- Body of a 6 kW router spindle. It holds the stator and both bearing carriers, and gives 650 W to fan air blown in from the rear at about 35 l/s.
- Datum: front face on the shaft axis; x across, y rearward, z up.
- Slide plate at z = -60: M8 screws at x ±18.75, y 53, 113, 173, reaching 12 mm in. Width available: 115 mm.
- Steel stator Ø90.14, y 42 to 182, locked by a 4 mm spring pin from below at y 83.
- Front carrier: spigot Ø90.98 x 8. Rear carrier at y 226: spigot Ø88.98 x 4. Each has M5 screws at x ±43, z ±28.5.
- Fan cover, rear: M4 at x ±18.75, z ±52.
- On top, M3 at x -30 and 20, y 151 and 203; M3 at x -24 and 14, y 171; earth M4 at (-14, 153).
- Motor leads, a 7.3 mm bundle, rise from behind y 205 to (-18, 193).
- Load: 500 N at y -86.5. 3,000 a year.

The air needs long, closed passages beside the stator, and an extrusion in 6063-T6 gives them without cores. The section is 103 x 120 mm. Four ducts fill the corners and two shallow ones lie above and below the barrel, about 1,900 mm² together. The barrel keeps 4.5 mm of wall round the stator and the outer skin is 3 mm.

Solid webs 17.5 mm wide stand between the ducts at x ±18.75, so the M8 threads get 13 mm of depth in full metal. The fan cover's screws, the earth screw and the lead hole use the same webs. The lead hole is 12 mm wide and slants 40° to come out behind the end turns. The two M3 holes at x -30 fall over a duct and have only the skin for thread.

The bore is 90 mm for a 0.14 mm shrink fit, with a step behind the stator. The registers, Ø91 and Ø89, are finished after shrinking, which distorts them.

The part in build123d (millimetres):

```python
"""Housing."""

from math import radians, tan
from build123d import *

BODY_W, BODY_H, BODY_L, BODY_R = 103, 120, 226, 2.5
AXIS_Z = BODY_H / 2
BAND_W, BAND_DEEP = 46, 0.8
SKIN, BARREL_D, DUCT_R = 3, 99, 1.5
WEB_IN, WEB_OUT, DUCT_FLOOR = 10, 27.5, 37
WEB_X = (WEB_IN + WEB_OUT) / 2
RIB_Z, RIB_R = 46, 1
FRONT_BORE, STATOR_BORE, REAR_BORE = 91, 90, 89
FRONT_REGISTER_L, REAR_REGISTER_L, SKIM = 9, 5, 0.3  # the end registers are skimmed to size once the stator is in
MOUNT_HOLES = [(x, BODY_L / 2 + y) for x in (-WEB_X, WEB_X) for y in (-60, 0, 60)]  # M8, to the Z slide
LEAD_HOLE, LEAD_HOLE_D, LEAD_HOLE_DEEP, LEAD_SLANT = (-18, 193), 12, 34, 40  # slants down to the free room behind the end turns
DOWEL_Y = 83
DOWEL_D = 4
DOWEL_L = 18
TAPPED = {3: (8, 10), 4: (11, 13), 5: (13, 16), 8: (13, 15)}  # thread: its depth, and the drill's
TAP_DRILL = {3: 2.5, 4: 3.3, 5: 4.2, 8: 6.8}
EDGE = 0.5
FLANGE_HOLES = [(x, y) for x in (-43, 43) for y in (-28.5, 28.5)]
CORE_Y = 42
CORE_L = 140
COWL_HOLES = [(x, y) for x in (-WEB_X, WEB_X) for y in (-52, 52)]
BOX_X = -5
BOX_Y = 177
BOX_HOLES = [(x, y) for x in (-25, 25) for y in (-26, 26)]
BOARD_Y = 171
BOARD_HOLES = [(-19, 0), (19, 0)]
EARTH_HOLE = (-14, 153)


def slope(angle):
    return tan(radians(angle))


def land(d, start, end, first=0, last=0):
    """One diameter of a turned profile, with a chamfer at either end (negative in a bore)."""
    return list(dict.fromkeys([(d - 2 * first, start), (d, start + abs(first)), (d, end - abs(last)), (d - 2 * last, end)]))


def turned(outside, inside):
    with BuildPart() as body:
        with BuildSketch(Plane.XZ):
            Polygon(*[(d / 2, z) for d, z in dict.fromkeys(outside + inside[::-1])], align=None)
        revolve(axis=Axis.Z)
    return body.part


def drilled(d, depth, start=0):
    """The profile of a blind hole with the drill's point."""
    return [(d, start), (d, depth), (0, depth + d / 2 / slope(59))]


def tapped_hole(d, depths=None):
    thread, depth = depths or TAPPED[d]
    return turned(land(d, 0, thread) + drilled(TAP_DRILL[d], depth, thread), [(0, 0)])


def body_outline(inset=0, band=BAND_DEEP, radius=BODY_R):
    side = BODY_W / 2 - inset
    with BuildSketch() as outline:
        RectangleRounded(2 * side, BODY_H - 2 * inset, radius)
        with PolarLocations(side, 2):
            Polygon((0, BAND_W / 2), (-band, BAND_W / 2 - BAND_DEEP), (-band, BAND_DEEP - BAND_W / 2), (0, -BAND_W / 2), align=None, mode=Mode.SUBTRACT)
    return outline.sketch


def housing_section(bore):
    roof, wall = BODY_H / 2 - SKIN, BODY_W / 2 - SKIN
    with BuildSketch() as ducts:
        Rectangle(2 * WEB_IN, 2 * roof)
        with GridLocations(wall + WEB_OUT, roof + DUCT_FLOOR, 2, 2):
            Rectangle(wall - WEB_OUT, roof - DUCT_FLOOR)
        Circle(BARREL_D / 2, mode=Mode.SUBTRACT)
        fillet(ducts.vertices(), DUCT_R)
        with GridLocations(2 * WEB_OUT, 2 * RIB_Z, 2, 2):
            Circle(RIB_R, mode=Mode.SUBTRACT)
    with BuildSketch() as section:
        add(body_outline())
        add(ducts.sketch, mode=Mode.SUBTRACT)
        Circle(bore / 2, mode=Mode.SUBTRACT)
    return section.sketch


ROOF_HOLES = [(BOX_X + x, BOX_Y + y) for x, y in BOX_HOLES] + [(BOX_X + x, BOARD_Y + y) for x, y in BOARD_HOLES]
STATOR_LEAD = (FRONT_BORE - SKIM - STATOR_BORE) / 2 / slope(30)
HOUSING_BORE = (
    land(FRONT_BORE, 0, FRONT_REGISTER_L, -EDGE)
    + land(FRONT_BORE - SKIM, FRONT_REGISTER_L, CORE_Y - STATOR_LEAD)
    + land(STATOR_BORE, CORE_Y, CORE_Y + CORE_L)
    + land(REAR_BORE - SKIM, CORE_Y + CORE_L, BODY_L - REAR_REGISTER_L)
    + land(REAR_BORE, BODY_L - REAR_REGISTER_L, BODY_L, 0, -EDGE)
)

with BuildPart() as housing:
    with BuildSketch(Plane.XZ):
        add(housing_section(REAR_BORE - SKIM))
    extrude(amount=-BODY_L)
    add(turned(HOUSING_BORE, land(0, 0, BODY_L)), rotation=(-90, 0, 0), mode=Mode.SUBTRACT)
    for d, tilt, places in (
        (5, -90, [(x, 0, z) for x, z in FLANGE_HOLES]),
        (5, 90, [(x, BODY_L, z) for x, z in FLANGE_HOLES]),
        (4, 90, [(x, BODY_L, z) for x, z in COWL_HOLES]),
        (3, 180, [(x, y, AXIS_Z) for x, y in ROOF_HOLES]),
        (4, 180, [(*EARTH_HOLE, AXIS_Z)]),
        (8, 0, [(x, y, -AXIS_Z) for x, y in MOUNT_HOLES]),
    ):
        with Locations(*places):
            add(tapped_hole(d), rotation=(tilt, 0, 0), mode=Mode.SUBTRACT)
    with Locations(Location((*LEAD_HOLE, AXIS_Z), (LEAD_SLANT, 0, 0))):
        Hole(LEAD_HOLE_D / 2, LEAD_HOLE_DEEP)
    with Locations((0, DOWEL_Y, -AXIS_Z)):
        Hole(DOWEL_D / 2, DOWEL_L)

result = housing.part
```
